Each arm of a spraying drone plugs into a short hollow member held between two frame sheets 41.3 mm apart. Design that member. Distances run inward from its outer end, and sideways from its axis.

- The arm's root has a 38 mm square spigot, 38 mm long, that enters the outer end. Four M4 screws from above and four from below reach it at 14 and 32 mm, ±14 across.
- Hollow dowels of 6.35 mm pass through both sheets and the member at 43 and 87 mm, ±13.5 across.
- The arm's power leads come along the inside and leave sideways, to either hand, through a grommet for a 30 mm hole with a 35 mm flange.
- At full thrust it carries 138 N m of bending at the outer dowels.
- Outdoors, with spray drift. 1,600 a year.

Everything here asks for a square tube: flat faces against both sheets, a square bore for the spigot and a clear way for the leads. Stock of 41.275 mm with a 1.5 mm wall fills the gap between the sheets and leaves a 38.3 mm bore, 0.3 mm over the spigot. It is sawn 96 mm long, which leaves 5.8 mm of wall beyond the last dowel holes.

At the outer dowels, with four holes taken from the top and bottom walls, the section modulus is about 2,260 mm³. So 138 N m gives 61 MPa, far below the 240 MPa yield of 6061-T6.

The 30 mm lead hole goes through both side walls, so one stub serves every corner. It sits at 65 mm, midway between the dowel rows, where 37.6 mm is free for the 35 mm flange. Dowel holes are reamed to 6.38 mm in a jig; the screw holes are a plain 4.5 mm.

The part in OpenSCAD (millimetres):

```openscad
// Arm stub. It lies wholly between the two frame sheets, and takes the spigot of the arm's root.
//
// The origin is on the arm's axis at the rotor's axis: the stub's outer end is at x = -583, and inward is -x.

$fn = 96;

SQUARE = 41.275;  // 1 5/8 inch stock for 40 square
SQUARE_WALL = 1.5;
SQUARE_R = 2;
// distances inward from the rotor's axis
STUB_FROM = 583;
STUB_END = 679;
STUB_BOLTS = [626, 670];
STUB_LEAD = 648;
STUB_BOLT_Y = 13.5;
CRUSH_HOLE = 6.38;
BIG_GROMMET = 30;
SPIGOT_SCREWS = [14, 32];
SPIGOT_SCREW_Y = 14;
CLEAR = 4.5;  // M4
THROUGH = SQUARE + 1;

module rounded_square(size, r) {
    offset(r) square(size - 2 * r, center = true);
}

module square_tube() {
    difference() {
        rounded_square(SQUARE, SQUARE_R);
        rounded_square(SQUARE - 2 * SQUARE_WALL, SQUARE_R - SQUARE_WALL);
    }
}

// A hole through both walls, along z
module hole(d) {
    cylinder(d = d, h = THROUGH, center = true);
}

difference() {
    translate([-STUB_END, 0, 0])
        rotate([90, 0, 90])
            linear_extrude(STUB_END - STUB_FROM) square_tube();

    // Spigot screws
    for (x = SPIGOT_SCREWS, y = [-SPIGOT_SCREW_Y, SPIGOT_SCREW_Y])
        translate([-STUB_FROM - x, y, 0]) hole(CLEAR);

    // Hollow dowels' seats; sheets and tubes take theirs from one master jig
    for (s = STUB_BOLTS, y = [-STUB_BOLT_Y, STUB_BOLT_Y])
        translate([-s, y, 0]) hole(CRUSH_HOLE);

    // Grommets for the lead, in the side walls
    translate([-STUB_LEAD, 0, 0]) rotate([90, 0, 0]) hole(BIG_GROMMET);
}
```
